A cylindrical dummy on a robot's tilting cradle ends in a round collar, and this part holds that collar down on the cradle while letting it be taken off or turned. The collar stands on the cradle's flat aluminium face, which is 66 mm wide, and has a lip 55.6 mm in diameter and 3 mm high under a 53 mm body, all on one axis. A knock at the dummy's tip can put 6 N m of bending on the joint; it works outdoors, and 200 are needed a year.

The lip stands out only 1.3 mm from the collar's body, so it needs even pressure all round. A full ring gives that. I turn it from 6061 aluminium and anodise it against weather.

- **Step.** The recess is 55.8 mm across and 2.8 mm deep, over a lip of 3 mm. The ring therefore stands 0.2 mm off the cradle, and all the screw force goes into the lip.
- **Outside.** 66 mm makes it flush with the cradle's width. It is 8 mm thick, which keeps it stiff between screws.
- **Screws.** Twelve M2.5 screws sit on a 60.4 mm circle. Under 6 N m the most loaded one gets an extra 2 x 6 / (12 x 0.0302) = 33 N.
- **Why M2.5.** Its 2.9 mm hole leaves 0.85 mm of wall to the recess, and the 4.5 mm head just clears the ring's outer chamfer. An M3 head would overhang it.

The part in FreeCAD (millimetres):

```python
"""Clamp ring."""

import math
import FreeCAD as App
import Part
from FreeCAD import Vector

CLEAR = {2.2: 2.5, 2.5: 2.9, 3: 3.4, 3.5: 3.9, 4: 4.5, 5: 5.5, 6: 6.6}  # clearance holes
RING_OD, RING_T, RING_PCD, RING_SCREWS = 66, 8, 60.4, 12
RING_GAP = 0.2  # the ring stands off the cradle, and so bears on the collar's lip
COLLAR_LIP_D = 55.6
COLLAR_LIP_T = 3
COLLAR_BASE_D = 53


def turned(corners):
    """A body about z through corners (radius, z)."""
    points = [Vector(r, 0, z) for r, z in corners]
    face = Part.Face(Part.makePolygon(points + points[:1]))
    return face.revolve(Vector(0, 0, 0), Vector(0, 0, 1), 360)


def ring_screws():
    return [(RING_PCD / 2 * math.cos(a), RING_PCD / 2 * math.sin(a)) for a in (math.tau * (k + 0.5) / RING_SCREWS for k in range(RING_SCREWS))]


def ring_outside():
    return [(RING_OD / 2, 0), (RING_OD / 2, RING_T - 0.5), (RING_OD / 2 - 0.5, RING_T)]


def ring_inside():
    step = COLLAR_LIP_T - RING_GAP
    return [(COLLAR_BASE_D / 2 + 0.1, RING_T), (COLLAR_BASE_D / 2 + 0.1, step), (COLLAR_LIP_D / 2 + 0.1, step), (COLLAR_LIP_D / 2 + 0.1, 0)]


piece = turned(ring_outside() + ring_inside())
holes = [Part.makeCylinder(CLEAR[2.5] / 2, RING_T + 2, Vector(x, y, -1)) for x, y in ring_screws()]

result = piece.cut(holes)
Part.show(result)
```
